A steered wheel swivels on two pins, each in a bearing set in an arm. This cap closes the bearing's bore against sand and holds the bearing in.

Measured from the arm's outer face: the bore is 35 mm, and the bearing's outer ring lies 3.5 mm down. The 20 mm pin ends 1.5 mm proud. On it stands a 10 mm holder with a magnet whose top is at 8 mm. An angle sensor sits on the cap of every upper pivot and must be 2 mm from the magnet, with nothing magnetic between. The arm has four M5 threads on a 59 mm circle, and the sensor uses two of them.

At the upper pivot the wheel's load, up to 1.5 kN, pushes the bearing outward against the cap. We need eight a year, for upper and lower pivots alike.

The cap is a thrust plate as well as a cover. A 3.5 mm spigot enters the 35 mm bore and bears on the outer ring: 1,500 N on about 150 mm² is 10 MPa. Four M5 screws share the load at 375 N each.

The sensor's distance sets the height. The magnet ends at 8 mm, so the outside is at 10 mm. A 14 mm pocket runs up to 9 mm and leaves a 1 mm skin. Magnet and sensor each keep their side of it, and no sand gets through. Below, a 31 mm recess gives the pin's end 2 mm of air.

Aluminium 6061-T6 lets the field pass; steel would not. The part is turned, spigot side first, from 70 mm round, which leaves metal outside the screw circle. The lower pivots have no sensor but take the same cap, so there is one part to make and stock.

The model, in CadQuery:

```python
"""Kingpin cap."""

import cadquery as cq

CLEAR = {3: 3.4, 4: 4.5, 5: 5.5, 6: 6.6, 8: 9, 10: 10.5}
ARM_T = 25
UPPER_ARM_Z = 90
TOWER_Z = 84
KINGPIN_COLLAR = (24, 13.5)
PIVOT_OD = 35
PIVOT_W = 16
PIVOT_RING = 12
CAP_D, CAP_T, CAP_PCD = 70, 10, 59
CAP_WINDOW = (14, 1)


def turned(*outline):
    """A section of (radius, z) points, to be revolved about z."""
    return cq.Workplane("XZ").polyline(outline).close()


PIVOT_Z = KINGPIN_COLLAR[1] + PIVOT_W / 2  # the bearing's centre, from the knuckle
PIVOT_SEAT = ARM_T + UPPER_ARM_Z - TOWER_Z - PIVOT_Z + PIVOT_RING / 2  # its depth in the arm
CAP_SPIGOT = PIVOT_SEAT - PIVOT_RING


def cap_section():
    r, spigot, (window, skin) = CAP_D / 2, PIVOT_OD / 2 - 0.03, CAP_WINDOW
    return [(0, CAP_T), (r - 1, CAP_T), (r, CAP_T - 1), (r, 0), (spigot, 0), (spigot, 0.5 - CAP_SPIGOT), (spigot - 0.5, -CAP_SPIGOT), (15.5, -CAP_SPIGOT), (15.5, 3.5),
            (window / 2, 3.5), (window / 2, CAP_T - skin), (0, CAP_T - skin)]


cap = (
    turned(*cap_section())
    .revolve(360, (0, 0, 0), (0, 1, 0))
    .faces(">Z")
    .workplane(origin=(0, 0, 0))
    .polarArray(CAP_PCD / 2, 45, 360, 4)
    .hole(CLEAR[5])
)

result = cap
```
